- Clamps one supply cable, or two of 250 kcmil side by side, in an aluminium lug that carries 320 A continuously.
- Heights are from the lug's seat. The cable port's floor is at 8.5 mm and its roof runs from 32.5 to 44.5 mm, with an M24 x 1.5 thread through it. The port is 24 mm wide, with side seats that widen it to about 30 mm.
- Cables range from 4 AWG, about 5.9 mm across, to 600 kcmil, about 22.7 mm.
- The fitter uses a 1/2 in hex key from the front, at 56 N·m.
- The foremost lug's seat is 52 mm from the back wall and the steel cover is at 124 mm. Live metal must stay 12.7 mm from it, even with the largest cable not yet pressed together.
- The lug heats and cools with the load every day.
- 45,000 a year.

One screw has to hold both a 5.9 mm and a 22.7 mm cable, so its length is the main choice. On the largest cable its tip starts at 8.5 + 22.7 = 31.2 mm. With 28 mm of length the top is then 111.2 mm from the back wall, 12.8 mm behind the cover. There is no room for a longer one.

On the smallest cable the screw sinks below the lug's top, but several turns stay in the roof. The tip is coned from 24 to 16 mm over 4 mm of length. It can then go down to about 3 mm above the port's round floor and squeeze a 4 AWG cable.

The screw is headless, since a head would stop it at the lug's top. It has a 12.7 mm hex recess, 10 mm deep.

I make it of the lug's own aluminium alloy. Steel would expand less than the lug and ease its grip when hot. It is cold headed, the thread is rolled, and the screw is tinned.

The part in FreeCAD (millimetres):

```python
"""Large wire screw, drawn from the middle of its top at z = 0 down to its tip at z = -28, not from the lug's seat."""

import math

import FreeCAD as App
import Part
from FreeCAD import Vector

SINGLE = dict(width=36, tang=8, top=19, body=(-20, -53), height=44.5, ports=[0], port_d=24, port_z=20.5, screw=24, pitch=1.5, tapped=22)  # to 600 kcmil
LARGE_SCREW = (28, 12.7, 10, 4)


def wire_screw(d, length, drive, depth, point):
    """Loose until a cable is fitted; the cone point reaches the smallest cable at the bottom of the port."""
    screw = Part.makeCylinder(d / 2, length, Vector(0, 0, -length))
    screw = screw.makeChamfer(1, [max(screw.Edges, key=lambda e: e.CenterOfMass.z)])
    screw = screw.makeChamfer(point, [min(screw.Edges, key=lambda e: e.CenterOfMass.z)])
    if drive > d / 3:
        r = drive / 2 / math.cos(math.pi / 6)
        corners = [Vector(r * math.cos(i * math.pi / 3), r * math.sin(i * math.pi / 3), -depth) for i in range(6)]
        socket = Part.Face(Part.makePolygon(corners + corners[:1])).extrude(Vector(0, 0, depth))
    else:
        socket = Part.makeBox(d, drive, depth, Vector(-d / 2, -drive / 2, -depth))
    return screw.cut(socket)


result = wire_screw(SINGLE['screw'], *LARGE_SCREW)
Part.show(result)
```
